- Cover for the open side of a small belt conveyor's nose, where a hand loading cardboard could find the gap between wheel and slide rail.
- Datum: the nose wheel's axis. The wheel is 40 mm across and the belt runs round it. The belt's upper run slides along the rail, away from the wheel. Its lower run comes up to the wheel from behind and below, at 43° to the rail.
- The wheel turns on a screw whose head, 16 mm across, stands out through the cover's plane.
- The slide rail, 40 mm high, starts 30 mm behind the axis. Its face is flush with the cover's inner side, 0.25 mm outside the wheel.
- Two M5 screws pass through the rail 88 mm behind the axis, 9 mm above and below it.
- The cover must not touch the belt.
- A hand may push with 50 N.
- 24 a year.

Between wheel and rail there is a 10 mm gap that a finger could enter. A flat plate over both closes it from the side.

That alone would leave a nip open below. The lower run meets the wheel under the plate's edge, and 14 mm below that edge the wedge between belt and wheel is still 12 mm wide, so a fingertip could enter and be drawn in. So the plate has a tongue, which covers the wedge from the side down to 48 mm below the axis and stays 2 mm inside the belt.

Behind the tongue a 3 mm wall closes the wedge from below. It stands 25 mm behind the axis, in the gap between wheel and rail, and reaches 19 mm in, to 1 mm from the plate that carries them both. It ends 3.6 mm from the belt and stands 2 mm from the rail, so no finger gets past it to the wheel. The belt runs up to the wall at an open angle of 133°, and is 26 mm from the rail's corner there, so it doesn't draw a finger in.

Apart from the tongue the plate is 36 mm high with a rounded nose, so it stays at least 1.5 mm inside the belt's inner face all the way round. It runs back to 105 mm, past the two M5 screws that already hold the rail, and so needs no fixings of its own. Two 5.5 mm holes, 88 mm behind the axis and 9 mm above and below it, let these screws through; without them the plate couldn't be fitted. A 17 mm hole lets the wheel's screw head through, so the screw can be reached with the cover in place.

I take 3 mm aluminium 6061, which can be welded. A push of 50 N at the axis bends it at the rail's end, 30 mm away: 1,500 N mm on 54 mm³ is 28 N/mm². It may then touch the wheel's side, which only rubs. On the tongue's tip, 30 mm below the plate's edge, the same push gives 1,500 N mm on 53 mm³, again 28 N/mm². On the wall's free edge, 19 mm in, it gives 950 N mm on the weld's 22 mm³, which is 43 N/mm²; 6061 softened by welding bears over 100.

Plate and wall are both flat, so the laser cuts them complete. A 3 mm fillet weld on the wheel's side joins them. It is 30 mm long and stops short of the belt.

The model, in OpenSCAD:

```openscad
// Nose cheek.

$fn = 96;

THICK_SHEET = 3;
WALL_DEPTH = 19;
BORE_D = 17;
SCREW_D = 5.5;
eps = 0.01;

function unit(v) = v / norm(v);

// The points of the arc that rounds corner p, between its neighbours a and b
function rounded_corner(a, p, b, r) =
    r == 0 ? [p] :
    let (
        u = unit(a - p),
        v = unit(b - p),
        half = acos(u * v) / 2,
        centre = p + unit(u + v) * r / sin(half),
        first = p + u * r / tan(half) - centre,
        start = atan2(first.y, first.x),
        turn = sign(cross(v, u)) * (180 - 2 * half),
        steps = ceil($fn * abs(turn) / 360)
    )
    [for (i = [0 : steps]) centre + r * [cos(start + turn * i / steps), sin(start + turn * i / steps)]];

// A polygon through corners [x, y, radius]
module outline(points) {
    n = len(points);
    xy = [for (p = points) [p.x, p.y]];
    polygon([
        for (k = [0 : n - 1])
            each rounded_corner(xy[(k + n - 1) % n], xy[k], xy[(k + 1) % n], points[k][2])
    ]);
}

// A hole through the sheet
module sheet_hole(d) {
    translate([0, 0, -eps])
        cylinder(d = d, h = THICK_SHEET + 2 * eps);
}

difference() {
    // Its tongue covers the wedge between belt and wheel, and a welded wall closes that wedge from below
    union() {
        linear_extrude(THICK_SHEET)
            outline([
                [-18, -7.8, 17], [24.7, -48, 1], [28, -48, 1], [28, -18, 2],
                [105, -18, 2], [105, 18, 2], [-18, 18, 17]
            ]);
        translate([25, -46, -WALL_DEPTH])
            cube([3, 36, WALL_DEPTH + eps]);
    }

    sheet_hole(BORE_D);

    // for the rail's M5 screws
    for (y = [-9, 9])
        translate([88, y, 0])
            sheet_hole(SCREW_D);
}
```
